- Closes the front of a servo motor, carries its shaft seal and holds the front bearing's outer ring.
- Datum: the motor's mounting face, positive toward the rear. Nothing may stand ahead of -3 mm.
- Flange recess: 91.5 across, floor at 3.5, with three M4 threads on a 39.5 radius at 30, 150 and 270 degrees.
- Bearing: 62 outside, front face at 8.0, in a 62 bore. A 0.2 shim, 50 x 61.8, lies before it and can be picked in steps of 0.05.
- An O-ring groove in that bore runs from 3.5 to 5.5.
- Seal: 30 x 45 x 7, from -2.5 to 4.5.
- Load: the shaft pushes the bearing outward with up to 286 N.
- 6,000 a year, over 100 °C, watertight outside the seal's lip.

The cover must sit solid on the recess floor and still clamp the bearing. Its plate runs from -3 to 3.5, and a nose of 61.97 mm goes on to 7.84. That is 0.04 past the shim's face, so the screws nip the outer ring. A 6206 may be up to 0.12 narrower than its nominal 16, which would undo the nip, so the shim is picked for each motor to leave the nose 0.03 to 0.08 past its face. The nose also closes the O-ring groove.

I die-cast it in A380 and turn both sides, because the seal bore and nose need true diameters. The 45 mm bore ends at a 42 mm lip, which stops the seal. Pockets 4 deep, with 3 mm ribs between them, bring the 6.5 mm plate down to 2.5 outside the nose and avoid a thick casting. Counterbores 4.2 deep sink the 4 mm screw heads below the front. At 89 mm the rim stays 1.25 clear of the recess, so only the nose centres the cover.

The model, in FreeCAD:

```python
"""Bearing cover."""

import FreeCAD as App
import Part
from FreeCAD import Vector
import math

STOCK = 0.5  # on cast faces that are machined
SHALLOW_DRAFT = 5
LEAD = 0.5  # lead-in chamfers
BREAK = 0.3  # broken edges
SLIP = 0.03  # a spigot under its bore
CLEARANCE = {2.5: 2.9, 3: 3.4, 4: 4.5}
FLANGE_T = 10
PILOT_H = 3
RECESS_FLOOR = 3.5
CBORE_DEPTH = 4.2
FRONT_BEARING, FRONT_BEARING_AT = (30, 62, 16), 8  # 6206
SEAL, SEAL_AT = (30, 45, 7), -2.5
DISC_D, DISC_SCREW_R, DISC_CBORE_D = 89, 39.5, 7.5
DISC_SCREW_ANGLES = (30, 150, 270)
POCKET_R, POCKET_DEPTH, POCKET_RIB, POCKET_NARROW, POCKET_CORNER = (26, 40), 4, 3, 10, 2
DISC_LIP_D, DISC_LIP_END, DISC_NOSE_ID = 42, 6, 55
SHIM, NOSE_NIP = (50, 61.8, 0.2), 0.04  # DIN 988
SLOTS = 12


def polar(r, degrees):
    return r * math.cos(math.radians(degrees)), r * math.sin(math.radians(degrees))


DISC_HOLES = [polar(DISC_SCREW_R, a) for a in DISC_SCREW_ANGLES]


def section(points):
    """The half section of a round piece, through points (radius, z), or (radius, z, rounding) where the corner is rounded."""
    places = [Vector(p[0], 0, p[1]) for p in points]
    corners = []
    for i, point in enumerate(points):
        place = places[i]
        if len(point) == 2:
            corners.append((place, None, place))
            continue
        radius = point[2]
        back = (places[i - 1] - place).normalize()
        ahead = (places[(i + 1) % len(places)] - place).normalize()
        half = back.getAngle(ahead) / 2
        reach = radius / math.tan(half)
        middle = place + (back + ahead).normalize() * (radius / math.sin(half) - radius)
        corners.append((place + back * reach, middle, place + ahead * reach))
    edges = []
    for i, (start, middle, end) in enumerate(corners):
        edges.append(Part.LineSegment(corners[i - 1][2], start).toShape())
        if middle is not None:
            edges.append(Part.Arc(start, middle, end).toShape())
    return Part.Face(Part.Wire(edges))


def turned(points):
    """The round piece with this half section."""
    return section(points).revolve(Vector(0, 0, 0), Vector(0, 0, 1), 360)


def pocket_outline(low, high, z, inset):
    """A pocket's outline between two sides, each (direction, distance to the left of the centre)."""
    inner, outer = POCKET_R[0] + POCKET_CORNER, POCKET_R[1] - POCKET_CORNER
    radius = POCKET_CORNER - inset
    turns, on_side, on_arc, middle = [], [], [], []
    for r, (angle, offset), side in ((inner, low, -1), (outer, low, -1), (outer, high, 1), (inner, high, 1)):
        turn = angle + math.degrees(math.asin((offset - side * POCKET_CORNER) / r))
        centre = Vector(*polar(r, turn), z)
        to_side = Vector(*polar(radius, angle + 90 * side), 0)
        to_arc = Vector(*polar(radius, turn if r == outer else turn + 180), 0)
        turns.append(turn)
        on_side.append(centre + to_side)
        on_arc.append(centre + to_arc)
        middle.append(centre + (to_side + to_arc).normalize() * radius)
    outer_middle = Vector(*polar(outer + radius, (turns[1] + turns[2]) / 2), z)
    inner_middle = Vector(*polar(inner - radius, (turns[0] + turns[3]) / 2), z)
    curves = [
        Part.Arc(on_arc[0], middle[0], on_side[0]),
        Part.LineSegment(on_side[0], on_side[1]),
        Part.Arc(on_side[1], middle[1], on_arc[1]),
        Part.Arc(on_arc[1], outer_middle, on_arc[2]),
        Part.Arc(on_arc[2], middle[2], on_side[2]),
        Part.LineSegment(on_side[2], on_side[3]),
        Part.Arc(on_side[3], middle[3], on_arc[3]),
        Part.Arc(on_arc[3], inner_middle, on_arc[0]),
    ]
    return Part.Wire([c.toShape() for c in curves])


def pocket(low, high):
    """The drafted body of a pocket, rounded at its floor."""
    face, floor = -PILOT_H - STOCK, POCKET_DEPTH - PILOT_H
    inset = (floor - face) * math.tan(math.radians(SHALLOW_DRAFT))
    body = Part.makeLoft([pocket_outline(low, high, face, 0), pocket_outline(low, high, floor, inset)], True, True)
    return body.makeFillet(0.8, [e for e in body.Edges if all(abs(v.Z - floor) < 0.01 for v in e.Vertexes)])


NOSE_R, NOSE_END = (FRONT_BEARING[1] - SLIP) / 2, FRONT_BEARING_AT - SHIM[2] + NOSE_NIP
DISC_REAR_LINE = [(DISC_D / 2 + 1, RECESS_FLOOR), (NOSE_R, RECESS_FLOOR), (NOSE_R, NOSE_END - LEAD), (NOSE_R - LEAD, NOSE_END), (DISC_NOSE_ID / 2 - 1, NOSE_END)]
DISC_BORE_LINE = [(SEAL[1] / 2 + BREAK, -PILOT_H), (SEAL[1] / 2, 0.8 - PILOT_H), (SEAL[1] / 2, SEAL_AT + SEAL[2]), (DISC_LIP_D / 2, SEAL_AT + SEAL[2]), (DISC_LIP_D / 2, DISC_LIP_END + 1)]


def bearing_cover_casting():
    face, bore, lip = -PILOT_H - STOCK, SEAL[1] / 2 - STOCK, DISC_LIP_D / 2 - STOCK
    casting = turned([
        (bore + 0.2, face), (DISC_D / 2, face), (DISC_D / 2 - 0.3, RECESS_FLOOR + STOCK), (NOSE_R + STOCK + 0.3, RECESS_FLOOR + STOCK, 1),
        (NOSE_R + STOCK, NOSE_END + STOCK), (DISC_NOSE_ID / 2 + 0.3, NOSE_END + STOCK), (DISC_NOSE_ID / 2, DISC_LIP_END, 1),
        (lip - 0.1, DISC_LIP_END), (lip + 0.2, SEAL_AT + SEAL[2] - STOCK), (bore - 0.3, SEAL_AT + SEAL[2] - STOCK)])
    # between two screws lie a narrow, two wide and a narrow pocket
    pitch, rib = 360 / SLOTS, POCKET_RIB / 2
    pockets = []
    for a in DISC_SCREW_ANGLES:
        pockets += [
            pocket((a - pitch, rib), (a - pitch, rib + POCKET_NARROW)),
            pocket((a + pitch, -rib - POCKET_NARROW), (a + pitch, -rib)),
            pocket((a + pitch, rib), (a + 2 * pitch, -rib)),
            pocket((a + 2 * pitch, rib), (a + 3 * pitch, -rib)),
        ]
    return casting.cut(pockets)


cover = bearing_cover_casting()
cover = cover.cut(turned([(0, -5), (DISC_D, -5), (DISC_D, -PILOT_H), *DISC_BORE_LINE, (0, DISC_LIP_END + 1)]))
cover = cover.cut(turned([*DISC_REAR_LINE, (DISC_REAR_LINE[-1][0], FLANGE_T), (DISC_REAR_LINE[0][0], FLANGE_T)]))
for x, y in DISC_HOLES:
    cover = cover.cut(Part.makeCylinder(CLEARANCE[4] / 2, PILOT_H + FLANGE_T, Vector(x, y, -PILOT_H)))
    cover = cover.cut(Part.makeCylinder(DISC_CBORE_D / 2, CBORE_DEPTH, Vector(x, y, -PILOT_H)))

result = cover.removeSplitter()
Part.show(result)
```
